Between the first two joints of a robot arm sits a link that turns on a vertical joint and houses a horizontal one. Take the vertical joint's seam and axis as datum. Its output has a 72 mm spigot, from 1.2 to 10.5 mm up, with twelve radial M2.5 threads at 7 mm. The horizontal axis is 101.5 mm up, and its seam 20.5 mm to one side. That joint slides in across the vertical axis: 72 mm spigot for 10.5 mm, with radial M2.5 threads 7 mm in, then 69 mm across to 30.5 mm deep, 58 mm to 55 mm, and a 52 mm board ending at 72 mm, with cables behind. The next link is in line with the vertical axis, about 70 mm across, and folds 130° each way past this one. The horizontal joint's torque peaks at 100 N m. Cables pass inside. We need 1,000 a year for dusty workshops.

Two things shape this link: a joint more than 72 mm long must fit across the top, and the next link must fold past the neck. So the neck leaves the lower mouth and leans back, until its front edge is near the vertical axis. One smooth throat leads from there up under the barrel.

It is cast in A356 round a sand core, which the two open mouths support, with 3.5 mm walls. At its narrowest the neck is about 52 by 48 mm. Taken as an elliptical tube, it sees about 18 MPa at 100 N m, which leaves room for the higher stress in the throat.

Both mouths are bored to 72 mm, as far as 10.8 mm from their seams, after casting. The lower one has twelve countersunk radial holes and the upper one ten, because no key would reach the two that face the neck. A shallow groove over each row takes a band that hides the heads. White paint covers the rest.

The part in build123d (millimetres):

```python
"""Shoulder."""

import math
from dataclasses import dataclass
from functools import cache
from itertools import pairwise
from build123d import *
from build123d.topology.utils import BRepOffsetAPI_ThruSections as Loft

CUT = Mode.SUBTRACT
CLEAR = {2: 2.4, 2.5: 2.9, 3: 3.4, 4: 4.5, 5: 5.5}  # clearance holes
SUNK = 2.24  # a countersunk head, in thread diameters
COLLAR = 1.2
SPIGOT = 10.5
SEAT = SPIGOT + 0.3  # depth of a link's bore
GROOVE = 0.6
SINK = 0.7
SHIM = 2
BEARING_W = 5
STATOR_STEP = 1.5
FLOAT = 0.3
SPACER = 4


@dataclass(frozen=True)
class Drive:
    """A drive board, and where its wires end."""
    name: str
    d: float
    pcd: float  # three screws hold the board and the brake
    harness: float  # across the loose leads that come to it: 0.5 mm2 for each plug contact, and the CAN pair
    bus_in: tuple
    bus_out: tuple
    phases: tuple
    coil: tuple


HEAVY = Drive("Heavy drive board", 52, 44, 4.5, (-18, 0), (0.5, 22.5), (-1, -17), (18.5, 13.5))


@dataclass(frozen=True)
class Size:
    """One of the three joint sizes."""
    name: str
    d: float  # outside of the link
    lip: float  # seam to band
    band: float  # band's width
    count: int  # link screws under a band, and clamp screws
    screw: float  # thread of the link screws
    clamp: tuple  # clamp screws: thread, length, circle
    drive: tuple  # output screws and pins: diameter, circle
    boss: float  # gear's bearing
    out: float  # gear's output
    gear_end: float  # seam to the back of the gear
    body: float  # motor housing
    stator: float
    rotor: float
    seat: float  # rotor's bore
    stack: float  # stator's length
    brake: float  # brake's length
    board: Drive
    board_screw: float  # length
    torques: tuple  # N m: gear rated, gear at its peak, motor continuous, brake

    bore = property(lambda s: s.d - 6)
    gear = property(lambda s: s.d - 9)
    rim = property(lambda s: s.d - 0.4)
    gear_seat = property(lambda s: s.stator + 1)
    opening = property(lambda s: s.out + 4)
    brake_d = property(lambda s: s.board.pcd + 6)
    screw_z = property(lambda s: s.lip + s.band / 2)
    gear_z = property(lambda s: -s.gear_end - 1)
    collar_z = property(lambda s: s.gear_z - FLOAT)
    wall_z = property(lambda s: s.gear_z - 0.5 - s.stack - STATOR_STEP)
    brake_z = property(lambda s: s.wall_z - BEARING_W)
    spacer_z = property(lambda s: s.brake_z - s.brake)
    board_z = property(lambda s: s.spacer_z - SPACER)


LARGE = Size("Large", 78, 3.5, 7, 12, 2.5, (3, 25, 62), (4, 34), 54, 44, 25, 58, 54, 33, 24, 22, 11.5, HEAVY, 22, (50, 100, 0.7, 0.6))
WALL, FLOOR, STOCK = 3.5, 5.5, 1.5  # cast wall, bolted floor, machining stock


@dataclass(frozen=True)
class Link:
    """Each row is a hoop round the link: x, z of its inner, widest and outer point, and its half width."""
    roll: Size
    pitch: Size
    length: float  # roll seam to pitch axis
    seam: float  # roll axis to pitch seam
    rows: tuple
    post: float = 0  # standoffs under a tube link's cap
    waist: tuple = ()  # the core narrows in the neck and leaves two solid cheeks: by what share, at what z, fading over what length

    cap_z = property(lambda link: SHIM + FLOOR + link.post)


SHOULDER = Link(LARGE, LARGE, 101.5, 20.5, (
    (4, 60.5, -29, 101.5, -48.5, 140.5, 39), (1, 56.5, -46.5, 101.5, -61, 140.5, 39), (0, 51, -57, 100, -68.5, 128.5, 39),
    (2, 45, -56.5, 83.5, -70, 88.5, 35), (5.5, 40.5, -34.5, 58, -56.5, 59, 25), (10.5, 37, -25.5, 46, -50.5, 46, 23.5),
    (17.5, 34.5, -17, 36.5, -45, 34, 28), (37, 28.5, 1.5, 26, -41, 22.5, 38)))


def polar(radius, angle):
    return radius * math.cos(math.radians(angle)), radius * math.sin(math.radians(angle))


def disc(d, z0, z1, mode=Mode.ADD):
    with Locations((0, 0, (z0 + z1) / 2)):
        Cylinder(d / 2, abs(z1 - z0), mode=mode)


def block(w, h, z0, z1, mode=Mode.ADD, at=(0, 0)):
    with Locations((*at, (z0 + z1) / 2)):
        Box(w, h, abs(z1 - z0), mode=mode)


def sunk_hole(d, depth):
    """For a countersunk screw whose head lies flush at z = 0."""
    CounterSinkHole(CLEAR[d] / 2, SUNK * d / 2, depth, 90)


def radial(s, side, neck=None):
    """Heads of the link screws under a band, with z outward. None faces a link's neck, where no key would reach it."""
    angles = [(k + 0.5) * 360 / s.count for k in range(s.count)]
    return [Rot(0, 0, a) * Pos(s.d / 2 - SINK, 0, side * s.screw_z) * Rot(0, 90, 0) for a in angles if neck is None or polar(1, a - neck)[0] < 0.9]


def mouth(s, side, neck=None):
    """Machined end of a link on that side of the seam: face, bore, band groove and screw holes."""
    disc(s.d + 2, side * COLLAR, -side * STOCK, CUT)
    disc(s.bore, 0, side * SEAT, CUT)
    add(make_sleeve(s.d + 2, s.d - 2 * GROOVE, side * s.lip, side * (s.lip + s.band)), mode=CUT)
    with Locations(*radial(s, side, neck)):
        sunk_hole(s.screw, WALL)


def hoops(link):
    """A link's rows between its two round mouths, from the pitch joint to the roll joint."""
    r, p, x, z = link.roll.d / 2, link.pitch.d / 2, link.seam, link.length
    if link.post:
        start = [(x + SHIM - STOCK + a, p, x + SHIM - STOCK + b, 0, x + SHIM - STOCK + b, -p, p) for a, b in ((0, 0), (1, 2))]
        return [*start, *link.rows, *((-r, h, 0, h, r, h, r) for h in (z - 24, z - 12, z - COLLAR + STOCK))]
    start = [(a, z - p, a, z, a, z + p, p) for a in (x - COLLAR + STOCK, x - 6, x - 12)]
    return [*start, *link.rows, *((r, h, 0, h, -r, h, r) for h in (13, 6.5, COLLAR - STOCK))]


@cache
def skin(link, wall=0.0, count=32):
    """The solid that flows through a link's hoops or, with a wall, the room inside it."""
    rows = hoops(link)
    for _ in range(2):  # round the corners between the rows
        cuts = [[a + (b - a) * f for a, b in zip(p, q)] for p, q in pairwise(rows) for f in (0.25, 0.75)]
        rows = [rows[0], *cuts[1:-1], rows[-1]]

    def point(row, k):
        inner, widest, outer = (Vector(row[i], 0, row[i + 1]) for i in (0, 2, 4))
        turn = math.tau * (k / count + 1 / 8)
        c = math.cos(turn)
        return widest + (outer - widest) * c + (inner + outer - widest * 2) * min(c, 0) ** 2 + Vector(0, row[6] * math.sin(turn), 0)

    def inside(i, k):
        along = point(rows[min(i + 1, len(rows) - 1)], k) - point(rows[max(i - 1, 0)], k)
        around = point(rows[i], k + 0.5) - point(rows[i], k - 0.5)
        spot = point(rows[i], k) + along.cross(around).normalized() * wall
        if wall and link.waist:
            share, z, fade = link.waist
            spot.Y *= 1 - share * math.exp(-((spot.Z - z) / fade) ** 2)
        return spot

    loft = Loft(True)
    loft.CheckCompatibility(False)  # the hoops keep their starting points, so the skin doesn't twist
    loft.SetParType(loft.ParType().Approx_IsoParametric)
    for i in range(len(rows)):
        hoop = Edge.make_spline([inside(i, k) for k in range(count)], periodic=True, parameters=list(range(count + 1)))
        loft.AddWire(Wire([hoop]).wrapped)
    return Solid(loft.Shape())


@cache
def room(link):
    """A link's hollow as it is cast; a tube link has a floor across its pitch mouth."""
    with BuildPart() as part:
        add(skin(link, WALL))
        if link.post:
            with Locations(pitch_seam(link)):
                block(link.pitch.d + 8, link.pitch.d, 0, SHIM + FLOOR + 0.3, CUT)
    return part.part


def pitch_seam(link):
    return Pos(link.seam, 0, 0 if link.post else link.length) * Rot(0, 90, 0)


@cache
def make_barrel_link(link):
    """Shoulder, elbow or wrist: stands on a roll joint and houses a pitch joint."""
    with BuildPart() as part:
        add(skin(link))
        add(room(link), mode=CUT)
        mouth(link.roll, 1)
        with Locations(pitch_seam(link)):
            mouth(link.pitch, -1, neck=0)
    return part.part


@cache
def make_sleeve(d, bore, z0, z1):
    with BuildPart() as part:
        disc(d, z0, z1)
        disc(bore, z0, z1, CUT)
    return part.part


result = make_barrel_link(SHOULDER)
```
